- Passes torque from a gear to a pool cleaner's wheel shaft, and lets the gear slip round when a wheel jams.
- Datum: the gear's mid-plane; mm along the axis.
- Shaft: a hexagon, 8 across flats, pushed through from one side.
- Gear: from −4 to 4, bore 15.2, its 2.4 web on the negative side. Four springy arms at 90° carry noses that reach in to radius 12.8. Each nose is 1.4 wide at its tip, with flanks at 24° and 45° to the radius, and lifts 1.2.
- Also on the hub: two links (−16.3 to −4.3 and 4.3 to 16.3), a sliding plate (16.6 to 19.6), and housing bearings (−25.1 to −16.6 and 19.9 to 26.4). The bores of the links and bearings narrow outward by 0.55° a side, from 15.12 in the links and from 14.88 and 14.82 in the bearings; the plate has a straight slot, 14.88 wide.
- Slip at 1.4 N m, 2.2 at the highest friction; 19 rpm.
- Runs in pool water. 100,000 a year.

Six neighbours share the same axis. Putting all of them on one sleeve keeps their centres true, so the hub is a 53.5 mm sleeve with a notched wheel in the middle.

The wheel has a radius of 14 mm and twelve notches. Twelve divides by four, so all the arms drop in together, and after a slip they catch again within 30°. The notches follow the noses with 0.1 mm of play and go down to radius 12.6, so the noses seat on their flanks and not on the bottom.

The sleeve is 15 mm in the middle and tapers 0.55° to both ends, matching the bores of the links and the housing. The hexagon bore tapers the other way, from 8.6 mm at the mouths to 8.15 mm inside, where it grips the shaft closely. At least 2.2 mm of wall remains at its corners, short of the chamfered ends.

Acetal is injection moulded and runs wet against all its neighbours. A ring-shaped hollow in the wheel evens out the wall.

The part in OpenSCAD (millimetres):

```openscad
// Clutch hub. A notched wheel on a long sleeve, which is the journal for the output gear, both links, the slider and the two walls of the gearbox.

$fn = 96;
eps = 0.01;

STAGE_W = 7;
LAYER_STEP = 7.8;
LAYER_X = 24.5;
CASE_X = 18.5;
SHAFT_FLATS = 8;
HUB_D = 15;
HUB_END_X = 71;
CLUTCH_R = 14;
CLUTCH_NOTCHES = 12;
CLUTCH_LIFT = 1.2;
CLUTCH_PULL_FLANK = 24;  // a pull along an arm helps to lift its nose, and a push holds it in
CLUTCH_PUSH_FLANK = 45;
CLUTCH_WEB = 2.4;

function layer(k) = LAYER_X + k * LAYER_STEP;

HUB_MID_X = layer(2) + STAGE_W / 2;

half = (STAGE_W + 1) / 2;
face = CLUTCH_WEB + 0.2 - half;
ends = [CASE_X - 1 - HUB_MID_X, HUB_END_X - HUB_MID_X];

// A round of diameter d at z = 0, with the least draft and a lead-in at its tip.
module spigot(d, length, lead = 0.6) {
    r = d / 2 - (length - lead) * tan(0.55);
    rotate_extrude()
        polygon([[0, 0], [d / 2, 0], [r, length - lead], [r - lead, length], [0, length]]);
}

// A hexagonal socket that widens from z = 0 to its mouth.
module socket(flats, length) {
    slope = 2 * tan(0.5);
    translate([0, 0, -eps])
        cylinder(h = length + 2 * eps,
                 r1 = (flats - eps * slope) / sqrt(3),
                 r2 = (flats + (length + eps) * slope) / sqrt(3),
                 $fn = 6);
}

// The nose of a clutch arm, or with play its notch, on the y axis; its steep flank faces the arm's root.
module clutch_tooth(play = 0) {
    tip = CLUTCH_R - CLUTCH_LIFT;
    base = CLUTCH_R + 0.7;
    low = tip - 2 * play;
    function flank_x(y, flank) = 0.7 + play + (y - tip) * tan(flank);
    polygon([
        [flank_x(low, CLUTCH_PUSH_FLANK), low],
        [flank_x(base, CLUTCH_PUSH_FLANK), base],
        [-flank_x(base, CLUTCH_PULL_FLANK), base],
        [-flank_x(low, CLUTCH_PULL_FLANK), low]
    ]);
}

module wheel() {
    difference() {
        translate([0, 0, face])
            linear_extrude(half - face)
                difference() {
                    circle(CLUTCH_R);
                    for (k = [0 : CLUTCH_NOTCHES - 1])
                        rotate(k * 360 / CLUTCH_NOTCHES)
                            clutch_tooth(0.1);
                }
        rotate_extrude()
            polygon([
                [7, face - eps], [10.2, face - eps], [10.2, face],
                [10.1, half - CLUTCH_WEB], [7, half - CLUTCH_WEB]
            ]);
    }
}

difference() {
    union() {
        wheel();
        for (end = ends)
            mirror([0, 0, end < 0 ? 1 : 0])
                spigot(HUB_D, abs(end), lead = 0.4);
    }
    for (end = ends)
        mirror([0, 0, end < 0 ? 1 : 0])
            socket(SHAFT_FLATS + 0.15, abs(end));
}
```
